Where the stirrer's shaft enters our paint tank, three rings of PTFE packing seal it in a brass box under the lid. You design the piece that squeezes them from below. Datum: the box's lower face. The box has an M20 × 1.5 thread for its first 11 mm and an 18.5 mm bore beyond; the packing starts 11.4 mm in and wears. A 3 mm thick M20 lock nut, 24 mm across flats, goes between your piece and the box. The shaft is 11.95 mm. Your piece also carries its lower bearing, a bought flanged bush: 12 mm bore, 14 mm outside, 11 mm long under a flange 1 mm thick and 20 mm across. The flange faces down and takes 46 N of upward thrust from a collar 0.2 mm below it, which an M3 set screw holds in the middle of an 8 mm long flat on the shaft. Full paint lies 74 mm below the datum; vapour reaches everything. 1,200 a year.

It has to follow the packing as that wears, so adjustment sets the length. The piece is 25 mm long: a 5 mm nose, the M20 × 1.5 thread, and a 6 mm hexagon head. With new packing the head stands 7.6 mm below the box. Less the 3 mm lock nut and the last 1.5 mm before the head, where the thread stops, 3.1 mm is left to tighten. Each tightening also lifts the flange away from the collar. The collar must then be moved up to 0.2 mm below it again, or the shaft rises and its thrust falls on the motor. The collar's screw can climb only (8 − 3) / 2 = 2.5 mm before it meets the end of its flat; to follow all 3.1 mm, the flat must be cut 1 mm further up the shaft, where it still ends below the bush.

The nose is 18.2 mm in diameter, so it passes the thread and enters the 18.5 mm bore with too little gap for the packing to squeeze through.

The bush presses into a 14 mm bore, 12 mm deep, from the head's end. Its flange rests on the head, which is 24 mm across flats and so supports it out to its rim. The radius under such a flange can reach 1.5 mm; a sharp mouth would catch it and hold the flange off the head by as much. The bore's mouth therefore has a 1.7 mm × 45° chamfer, which leaves a ring from 17.4 to 20 mm across to carry the 46 N, at 0.6 N/mm². Above the bush the bore is 12.3 mm, clear of the shaft, so only the bush guides it.

I turn it from brass C360 hexagon bar; the head then needs no milling and takes the same spanner as the lock nut.

The model, in CadQuery:

```python
"""Gland, nose up. z = 0 is the nose's end, 11.4 mm above the box's lower face with new packing."""

import math
import cadquery as cq

M20_D = 20
SEAT_BORE = 12.3
# nipped up after the shaft is in, and again as the packing wears
GLAND_AF, GLAND_HEAD, GLAND_LONG = 24, 6, 19
GLAND_NOSE, GLAND_NOSE_LONG = 18.2, 5
BUSH_D, BUSH_LONG = 14, 12  # bore for the ISO 3547 bush, whose flange takes the shaft's upward thrust
BUSH_CHAMFER = 1.7  # at the bore's mouth, clears the radius under the flange


def gland_outside():
    """From the nose to the head."""
    return [
        (GLAND_NOSE / 2, 0),
        (GLAND_NOSE / 2, -GLAND_NOSE_LONG),
        (M20_D / 2, -GLAND_NOSE_LONG - 0.9),
        (M20_D / 2, -GLAND_LONG),
    ]


end = -GLAND_LONG - GLAND_HEAD

body = (
    cq.Workplane("XZ")
    .polyline([(0, 0), *gland_outside(), (0, -GLAND_LONG)])
    .close()
    .revolve(360, (0, 0, 0), (0, 1, 0))
)

head = (
    cq.Workplane("XY", origin=(0, 0, end))
    .polygon(6, GLAND_AF / math.cos(math.radians(30)))
    .extrude(GLAND_HEAD)
    .rotate((0, 0, 0), (0, 0, 1), 30)
)

gland = (
    head.union(body)
    .faces("<Z")
    .workplane(origin=(0, 0, end))
    .cboreHole(SEAT_BORE, BUSH_D, BUSH_LONG)
    .faces("<Z")
    .edges("%CIRCLE")
    .chamfer(BUSH_CHAMFER)
)

result = gland
```
